Five fuses in a 70 V DC holder share one supply through this link, which carries 250 A from any one of its studs to any other. The datum is the middle of five M8 studs, in line at 26.5 mm pitch. The link lies on nuts 5 mm high and is clamped at each stud with 4.4 kN; the far end of each fuse sits 8.1 mm above the same deck, and the two ends must be level within 1 mm. Along the row, a wall stands 64.5 mm away on one side and a separate circuit's stud, with an 18 mm wide lug, 79.5 mm away on the other, to be cleared by 5 mm. Above the nuts, dividers come within 11 mm of the row's line. The air is damp, and 20,000 holders a year need one each.

Copper keeps the loss low: with 20 x 3 mm, 250 A runs at 4.2 A/mm2, and the 106 mm between end studs loses about 2 W. Beside a hole the section falls to 34.5 mm2, but only for a short length. Tin plating protects the contact faces from damp.

The thickness also sets the fuse level. On 5 mm nuts, 3 mm puts the seat at 8.0 against 8.1 at the far end.

At 124 mm long, the bar ends 8.5 mm from the separate circuit's lug and 2.5 from the wall. Half its width is 10 mm, inside the dividers' 11.

A flat blank suits stamping, with all five holes pierced and the outline cut in one stroke. Holes of 8.5 mm give the studs 0.25 mm all round, and the narrowest web, at the ends, is 4.75 mm, about 1.6 thicknesses. Corners have a 1 mm radius.

CAD program (OpenSCAD, mm):

```openscad
// Busbar.

$fn = 96;

SHARED_WAYS = 5;
WAY_PITCH = 26.5;
BAR_L = 124;
BAR_W = 20;
BAR_T = 3;
BAR_HOLE = 8.5;
BAR_R = 1;

module bar() {
    linear_extrude(BAR_T)
        difference() {
            offset(r = BAR_R)
                square([BAR_L - 2 * BAR_R, BAR_W - 2 * BAR_R], center = true);
            for (i = [0 : SHARED_WAYS - 1])
                translate([(i - (SHARED_WAYS - 1) / 2) * WAY_PITCH, 0])
                    circle(d = BAR_HOLE);
        }
}

bar();
```
